Two successive 3:1 steps of a toy gearbox are to use one and the same double gear, each copy loose on a fixed 1.5 mm steel pin between walls 5.0 mm apart; with two gearboxes a rover, that is 200,000 a year. The first is driven by a 10-tooth pinion of module 0.5, with its profile shifted by 0.3, at 10.15 mm centres, and turns at up to 4,300 rpm. It drives the second, also at 10.15 mm but set 2.3 mm further along the axis, and the second drives a 36-tooth gear, 1.7 mm wide, at 11.65 mm with up to 15 N mm, in grease.

A wheel of 30 teeth and a pinion of 10, moulded in one piece of acetal, give the 3:1 step and need no joint between them.

The offset of 2.3 mm sets the widths. The wheels of the two clusters overlap in side view, so each is 1.7 mm thick, which leaves 0.6 mm between them. The pinion is 2.8 mm long, and so covers its mate with 0.5 mm or more to spare at each end. A 0.3 mm boss holds the wheel's teeth off the wall, and the whole is 4.8 mm long, with 0.2 mm of end play.

The pinion's profile is shifted by 0.3 module, like its driver's, to suit the centre distances. At 15 N mm its teeth carry 6 N, or about 18 MPa at the root with the load at the pitch circle.

The bore is 1.6 mm, for 0.1 mm of play on the pin. A groove across the pinion's end holds grease and sinks the gate's scar.

The model, in CadQuery:

```python
"""Cluster gear."""

import math
import cadquery as cq

PITCH = 8
MODULE = 0.5
PINION_TEETH = 10
CLUSTER_TEETH = 30
SHIFT, BACKLASH, PRESSURE = 0.3, 0.1, 20  # in modules, and degrees
FACE = 1.7
CLUSTER_BOSS = 0.3
PINION_L = 2.8
HUB_R = 2
GATE_GROOVE_W, GATE_GROOVE = 1.2, 0.3  # across a gear's thrust face: it holds grease, and sinks the gate's scar
CHAMFER = 0.3
GEAR_PIN_D = 1.5
GEAR_PLAY = 0.1


def teeth(z, count, module, shift=0):
    """An involute spur gear's outline, with a tooth on +x."""
    pressure, pitch = math.radians(PRESSURE), module * count / 2
    base, root = pitch * math.cos(pressure), pitch - module * (1.25 - shift)
    tip, start = pitch + module * (shift + (0.9 if shift > 0 else 1)), max(base, root)
    middle = (start + tip) / 2

    def involute(angle):
        return math.tan(angle) - angle

    def half(r):
        thickness = (math.pi / 2 + 2 * shift * math.tan(pressure) - BACKLASH) / count
        return thickness + involute(pressure) - involute(math.acos(base / max(r, base)))

    def point(r, k, side):
        a = 2 * math.pi * k / count + side * half(r)
        return r * math.cos(a), r * math.sin(a)

    outline = cq.Workplane("XY", origin=(0, 0, z)).moveTo(*point(root, 0, -1))
    for k in range(count):
        if start > root:
            outline = outline.lineTo(*point(start, k, -1))
        outline = (
            outline.threePointArc(point(middle, k, -1), point(tip, k, -1))
            .lineTo(*point(tip, k, 1))
            .threePointArc(point(middle, k, 1), point(start, k, 1))
        )
        if start > root:
            outline = outline.lineTo(*point(root, k, 1))
        outline = outline.lineTo(*point(root, k + 1, -1))
    return outline.close()


def make_cluster_gear():
    bore = GEAR_PIN_D + GEAR_PLAY
    return (
        cq.Workplane("XY")
        .circle(HUB_R)
        .extrude(CLUSTER_BOSS)
        .union(teeth(CLUSTER_BOSS, CLUSTER_TEETH, MODULE).extrude(FACE))
        .union(teeth(CLUSTER_BOSS + FACE, PINION_TEETH, MODULE, SHIFT).extrude(PINION_L))
        # A hole along z with a lead-in at its mouth.
        .faces(">Z")
        .workplane()
        .cskHole(bore, bore + 2 * CHAMFER, 90)
        .faces(">Z")
        .workplane()
        .rect(PITCH, GATE_GROOVE_W)
        .cutBlind(-GATE_GROOVE)
    )


result = make_cluster_gear()
```
